The first gear of a small robot's drive sits on the motor's shaft and turns a nylon crown gear at a quarter of the motor's speed.

- Shaft: 2.0 mm, knurled. It ends 10 mm from the motor's face, whose nose takes up the first 1.7 mm.
- Crown gear: 32 teeth, module 0.5, pressure angle 20 degrees, axis square to the shaft. Its teeth lie between 0.7 and 1.9 mm back from the shaft's end. Their tips are 1.75 mm from the shaft's axis and their roots 2.8 mm.
- Another gear turns 3.8 mm beyond the shaft's end.
- Duty: 0.76 mN m at 8,000 rpm; 2.9 mN m for up to 2 s when stalled.
- It must go on to a repeatable depth without a gauge.
- 200,000 a year.

A quarter of the speed from 32 teeth means 8 teeth here. At module 0.5 that is a very small gear round a 2 mm shaft, and the material left between bore and tooth root decides the profile. With a profile shift of 0.4 the root diameter is 3.15 mm, which leaves 0.6 mm. Unshifted it would be 2.75 mm and 0.4 mm. The tips are shortened to a radius of 2.63 mm, so they clear the crown's roots by 0.17 mm.

The stalled tooth force is 2.9 / 2 = 1.5 N, which acetal carries. It also runs well against nylon, and injection moulding gives the teeth without cutting.

The bore is 1.95 mm, a press on the knurl, and blind. Its 0.8 mm floor stops on the shaft's end and sets the depth. The gear is 5.2 mm long, so behind a lead-in of 0.3 mm the bore grips 4.1 mm of the shaft, and the crown's teeth lie well inside the gear's ends.

The model, in CadQuery:

```python
"""Motor pinion. z = 0 is its closed end, 0.8 mm beyond the shaft's end, and z runs toward the motor."""

from math import acos, cos, degrees, pi, radians, sin, tan
import cadquery as cq


def polar(radius, angle):
    return radius * cos(radians(angle)), radius * sin(radians(angle))


LEAD_IN = 0.3
PRESSED_D = 1.95
BORE_FLOOR = 0.8
MODULE = 0.5
PRESSURE_ANGLE = 20
BACKLASH = 0.06
MOTOR_TEETH = 8
PINION_SHIFT = 0.4
MOTOR_PINION_L = 5.2


def turned(*points):
    """The solid of revolution of an (r, z) outline."""
    return cq.Workplane("XZ").polyline(points).close().revolve(360, (0, 0, 0), (0, 1, 0))


def bore(d, z0, z1, lead=LEAD_IN):
    """The tool for a straight cored hole, with a lead-in at z0."""
    return turned((0, z0), (d / 2 + lead, z0), (d / 2, z0 + (lead if z1 > z0 else -lead)), (d / 2, z1), (0, z1))


def involute(angle):
    return tan(angle) - angle


def flank(module, teeth, shift, tip):
    """(radius, half angle) of a tooth at its root, and at the foot, middle and tip of its involute."""
    alpha, pitch_r = radians(PRESSURE_ANGLE), module * teeth / 2
    base_r, root_r = pitch_r * cos(alpha), pitch_r - module * (1.25 - shift)
    half = (module * (pi / 2 + 2 * shift * tan(alpha)) - BACKLASH) / (2 * pitch_r) + involute(alpha)
    foot, tip_r = max(base_r, root_r + module / 5), pitch_r + module * (tip + shift)
    return [(r, degrees(half - involute(acos(min(base_r / r, 1))))) for r in (root_r, foot, (foot + tip_r) / 2, tip_r)]


def toothed(teeth, side):
    """A gear's outline from one side of a tooth; the first tooth points along +x."""
    pitch = 360 / teeth
    outline = cq.Workplane("XY")
    for k in range(teeth):
        up, down = ([polar(r, k * pitch + way * half) for r, half in side] for way in (-1, 1))
        outline = outline.lineTo(*up[0]) if k else outline.moveTo(*up[0])
        outline = (
            outline.lineTo(*up[1])
            .threePointArc(up[2], up[3])
            .lineTo(*down[3])
            .threePointArc(down[2], down[1])
            .lineTo(*down[0])
        )
    return outline.close()


def spur(teeth, shift, module=MODULE):
    return toothed(teeth, flank(module, teeth, shift, 0.85 if teeth < 12 else 1))


result = (
    spur(MOTOR_TEETH, PINION_SHIFT)
    .extrude(MOTOR_PINION_L)
    .cut(bore(PRESSED_D, MOTOR_PINION_L, BORE_FLOOR))
)
```
